- The shaft that turns an aircraft's rudder, driven from below by a servo.
- Heights count from the shaft's lower end:
  - the servo's coupler grips it from 0 to 10 mm, in a 6 mm bore with an M3 set screw at 5 mm;
  - the rudder is fixed to it from 38 to 180 mm;
  - the fin guides it just below and just above the rudder, in a bore that is closed at 196 mm.
- It goes in from below, before the fin is mounted.
- Torque: about 0.1 N m in flight, 3 N m if the servo stalls. Travel ±25°.
- Outdoors, damp. 40 a year.

The coupler sets the diameter at 6 mm, so what remains is the material, the length and a sure grip for the set screw. At stall the shear stress is 16 × 3,000 / (π × 6³) = 71 MPa in the round shaft and somewhat more at the flat, which 7075 bears easily. In aluminium the rod weighs 15 g, a third of steel, and it sits far aft, where weight is least welcome.

It is sawn from solid rod to 195 mm. That fills the upper guide and stops 1 mm short of the bore's end. An end mill cuts one flat at the foot, 0.5 mm deep and 10 mm long. The set screw bears on it and cannot creep round a smooth shaft. Anodising protects it from damp.

The part in CadQuery (millimetres):

```python
"""Rudder stock. The coupler's set screw bears on the flat at its foot"""

import cadquery as cq

STOCK_D, STOCK_Z, STOCK_FLAT = 6, (480, 675), (0.5, 10)  # the flat's depth and length

depth, length = STOCK_FLAT
stock = cq.Workplane("XY").circle(STOCK_D / 2).extrude(STOCK_Z[1] - STOCK_Z[0])
flat = (
    cq.Workplane("XY")
    .box(STOCK_D, 2 * STOCK_D, length, centered=(False, True, False))
    .translate((STOCK_D / 2 - depth, 0, 0))
)

result = stock.cut(flat)
```
